We need a part to hold the outer ring of a motor's rear ball bearing in its bracket, so that the shaft can't shift lengthwise.

The bearing is 35 mm outside and stands 0.15 mm proud of the bracket's front face. Its outer ring is solid from 29 mm diameter outward; everything inside that turns or is seal. The bracket has three 2.7 mm through holes on a 44 mm circle, 120° apart, and a tool can reach them only from the back.

A pull on the shaft brings up to 147 N; clamp the ring with about 900 N so that it never lifts. In front of the bearing there is 3.2 mm of room, out to 27.5 mm from the axis. The place is dry. 60,000 a year.

A tool reaches the holes only from behind, so the threads must be in this part: three M2.5 holes, tapped through. That and the shallow room point to a flat steel plate. A die blanks it from S355; it is then tapped, tumbled and zinc plated.

The 31 mm opening lets the plate press on the solid outer ring alone and clears seal and inner ring. The body is 42 mm across. Three rounded ears, 8 mm wide, carry the threads and reach 26 mm from the axis.

Thickness is 2.5 mm, which gives five and a half thread pitches and leaves 0.7 mm in front. Each screw pulls with 300 N about 5.1 mm outside the ring's contact. If only an ear's width carried that, the stress would be 6 × 1,530 / (8 × 2.5²) ≈ 184 MPa, about half of yield.

The back is plain, because the bearing's 0.15 mm already ensures that the ring is clamped before the bracket.

CAD program (FreeCAD, mm):

```python
"""Bearing retainer."""

import math
import FreeCAD as App
import Part
from FreeCAD import Vector

RETAINER_T = 2.5
RETAINER_THREAD = 2.5
RETAINER_INSIDE = 31
RETAINER_D = 42
RETAINER_EAR = 8
BOSS_CIRCLE = 44
RETAINER_ANGLE = 90


def turned(point, angle):
    """The point turned about the shaft."""
    c, s = math.cos(math.radians(angle)), math.sin(math.radians(angle))
    return (point[0] * c - point[1] * s, point[0] * s + point[1] * c)


def around(point, count, first=0):
    return [turned(point, first + 360 * k / count) for k in range(count)]


RETAINER_SCREWS = around((BOSS_CIRCLE / 2, 0), 3, RETAINER_ANGLE)


def retainer_face():
    disc_r = RETAINER_D / 2
    ear_r = RETAINER_EAR / 2
    fillet_r = 2
    ear = Vector(BOSS_CIRCLE / 2, 0, 0)

    # Centre of the fillet that touches both the disc and the round end of an ear
    x = ((disc_r + fillet_r) ** 2 - (ear_r + fillet_r) ** 2 + ear.x ** 2) / (2 * ear.x)
    y = math.sqrt((disc_r + fillet_r) ** 2 - x ** 2)
    centre = Vector(x, y, 0)
    on_disc = centre * (disc_r / (disc_r + fillet_r))
    on_ear = ear + (centre - ear) * (ear_r / (ear_r + fillet_r))
    inward = (on_disc - centre) + (on_ear - centre)
    middle = centre + inward * (fillet_r / inward.Length)

    # One ear on +x and the disc's rim up to the next ear, as ends and middles of arcs
    outline = [
        (on_disc.x, -on_disc.y),
        (middle.x, -middle.y),
        (on_ear.x, -on_ear.y),
        (ear.x + ear_r, 0),
        (on_ear.x, on_ear.y),
        (middle.x, middle.y),
        (on_disc.x, on_disc.y),
        turned((disc_r, 0), 60),
    ]
    points = [
        Vector(*turned(p, RETAINER_ANGLE + 120 * k), 0)
        for k in range(3)
        for p in outline
    ]
    edges = [
        Part.Arc(points[i], points[i + 1], points[(i + 2) % len(points)]).toShape()
        for i in range(0, len(points), 2)
    ]
    return Part.Face(Part.Wire(edges))


retainer = retainer_face().extrude(Vector(0, 0, RETAINER_T))
holes = [Part.makeCylinder(RETAINER_INSIDE / 2, RETAINER_T + 2, Vector(0, 0, -1))]
for x, y in RETAINER_SCREWS:
    holes.append(Part.makeCylinder(RETAINER_THREAD / 2, RETAINER_T + 2, Vector(x, y, -1)))

result = retainer.cut(holes)
Part.show(result)
```
